A gantry's carriage runs behind covers with a slot 105 mm high, and this piece, 200 a year, reaches through the slot to hold a cantilevered arm whose centre line lies 45 mm left of the carriage's. Measured back from the arm's 82 × 103 mm flange, the covers begin at 14 mm and the carriage face at 23 mm; M5 threads in the carriage lie 34 and 56 mm right of the arm's centre line, 81 mm apart in height, the slot runs from 12 mm below the lower pair to 93 mm above it, and the flange, whose lower edge is level with the slot's, has M5 holes 34 mm right, level with those threads, and 34 mm left, the upper one level with them and the lower one 4 mm below. Two 4 mm dowels stand 8 mm out of the carriage midway between its threads, one level with each pair, and the flange has holes for two more, one 34 mm left and 33 mm up, the other 34 mm right and 63 mm up; all heights are from the lower pair. A 16 mm pulley hub projects 5.5 mm out of the flange, 11 mm right and 59 mm up; the arm's leads come out of the flange 22 mm left and 37 mm up, and their 8 × 19 mm connector on the carriage, 35 mm right and 37 mm up, must be within reach once the arm is unscrewed; the arm's weight turns 28 N m, and in normal running the drive's peak of 85 N on 8.7 kg adds up to 28 N m of yaw.

The offset makes this a crank in plan: a broad plate for the arm and a narrow neck for the carriage. Both come from one block of 6061-T6, so no joint sits in the path of the load.

The plate is 12 mm thick and clears the covers by 2 mm. The neck is 34 mm wide and 99 mm high, 3 mm short of the slot's edges above and below.

Weight pulls on the upper neck screws: 28 / 0.09 = 310 N. Yaw pulls harder, on the pair 28 mm from the neck's far edge: 28 / 0.028 = 1000 N. The worst screw takes half of each, about 660 N, far below an M5's preload. Two long screws pass through flange, plate and neck into the carriage; two more sit in counterbores. Dowels set the arm square at both faces.

Yaw bends the plate where pocket and groove leave about 74 mm of full height: 28,000 / (74 × 12² / 6) ≈ 16 MPa. Weight twists the same section, as the neck stands to one side: 3 × 28,000 / (74 × 12²) ≈ 8 MPa of shear, or about 21 MPa together. Stress is low; the 12 mm is there for stiffness.

A pocket 8 mm deep clears the pulley, a groove leads the cable, and a window passes the connector. The flange covers the window, so the connector is reached with the arm off.

The model, in CadQuery:

```python
"""X front plate. Stands in front of the beam's covers and, at the left end of the travel, of the post that carries the beam, whose front is level with theirs; only its neck passes between the covers.
x = 0 is the arm's centre line, y = 241 the face that meets the arm's flange, with y growing toward the carriage, and z = 437 the height of the carriage's lower threads."""

import cadquery as cq

CLEAR = {3: 3.4, 4: 4.5, 5: 5.5, 6: 6.6}
HEAD_BORE = {3: 6.2, 4: 7.5, 5: 9.5, 6: 11}
DOWEL = 4
PRESS = -0.03
SLIP = 0.02
OPENING = (425, 530)
X_BLOCK = (34, 40, 24, (0, 26), 4, 6)
SEAT_Y = 300
ARM_SET = 45
CARRIAGE_Y = (264, SEAT_Y - X_BLOCK[2])
FACE_HALF, FACE_Y, FACE_Z, NECK_HALF = 41, (241, 253), (425, 528), 17
NECK_SCREWS, NECK_DOWELS = [(x, z) for x in (-11, 11) for z in (437, 518)], [(0, 437), (0, 518)]
NECK_LEFT, NECK_RIGHT = NECK_SCREWS[:2], NECK_SCREWS[2:]
HARNESS_X, HARNESS_Z, HARNESS_CORNER = -10, 474, -21.6
PLUG_X, LEAD_GROOVE = ARM_SET + HARNESS_X, (9, 6)  # the arm's leads run to their plug in a groove of the front plate: wide, deep
CONNECTOR = (8, 19)
Y_SCREW_X = 11
Y_SCREW_Z = 496
ROOT_SCREWS, ROOT_DOWELS = [(-34, z) for z in (433, 518)], [(-34, 470), (34, 500)]
LONG_ROOT_SCREWS = [(ARM_SET + x, z) for x, z in NECK_LEFT]  # through flange and neck into the carriage


def across_y(y):
    """Sketch in x and z; it extrudes toward the front."""
    return cq.Workplane("XZ", origin=(0, y, 0))


def patch(y, a, b, depth, radius=0):
    """A rectangle between two spans, extruded from y; a negative depth runs toward the carriage."""
    body = (
        across_y(y)
        .center(sum(a) / 2, sum(b) / 2)
        .rect(abs(a[1] - a[0]), abs(b[1] - b[0]))
        .extrude(depth)
    )
    return body.edges("|Y").fillet(radius) if radius else body


def rods(y, spots, d, depth):
    return across_y(y).pushPoints(spots).circle(d / 2).extrude(depth)


def on_neck(spots):
    return [(ARM_SET + x, z) for x, z in spots]


thick = FACE_Y[1] - FACE_Y[0]
deep = CARRIAGE_Y[0] - FACE_Y[0]

plate = patch(FACE_Y[1], (-FACE_HALF, ARM_SET + NECK_HALF + 4), FACE_Z, thick, 2)
plate = plate.union(
    patch(
        CARRIAGE_Y[0],
        (ARM_SET - NECK_HALF, ARM_SET + NECK_HALF),
        (OPENING[0] + 3, OPENING[1] - 3),
        CARRIAGE_Y[0] - FACE_Y[1],
        2,
    )
)

# room for the Y screw's pulley and the harness
plate = plate.cut(rods(FACE_Y[0] + 8, [(Y_SCREW_X, Y_SCREW_Z)], 20, 8))
plate = plate.cut(patch(FACE_Y[0] + 8, (HARNESS_CORNER - 4, 0), (HARNESS_Z - 14, HARNESS_Z + 14), 8, 4))
plate = plate.cut(
    patch(
        FACE_Y[0],
        (HARNESS_CORNER, PLUG_X),
        (HARNESS_Z - LEAD_GROOVE[0] / 2, HARNESS_Z + LEAD_GROOVE[0] / 2),
        -LEAD_GROOVE[1],
    )
)

# the connector looks through it
half_x, half_z = (CONNECTOR[0] + 0.4) / 2, (CONNECTOR[1] + 0.4) / 2
plate = plate.cut(
    patch(
        CARRIAGE_Y[0],
        (PLUG_X - half_x, PLUG_X + half_x),
        (HARNESS_Z - half_z, HARNESS_Z + half_z),
        deep,
        3.2,
    )
)

# screws into the carriage
plate = plate.cut(rods(FACE_Y[0], on_neck(NECK_RIGHT), CLEAR[5], -deep))
plate = plate.cut(rods(FACE_Y[0], on_neck(NECK_RIGHT), HEAD_BORE[5], -8))
plate = plate.cut(rods(FACE_Y[0], LONG_ROOT_SCREWS, CLEAR[5], -deep))

# blind and reamed for a dowel; the drilled hole runs on below the reamer
plate = plate.cut(rods(CARRIAGE_Y[0], on_neck(NECK_DOWELS), DOWEL + SLIP, 9))
plate = plate.cut(rods(CARRIAGE_Y[0], on_neck(NECK_DOWELS), round(DOWEL + SLIP - 0.15, 1), 9 + 0.5))

# threads and dowels for the arm's flange
plate = plate.cut(rods(FACE_Y[0], ROOT_SCREWS, 5, -thick))
plate = plate.cut(rods(FACE_Y[0], ROOT_DOWELS[:1], DOWEL + PRESS, -thick))
plate = plate.cut(rods(FACE_Y[0], ROOT_DOWELS[1:], DOWEL + PRESS, -deep))

result = plate
```
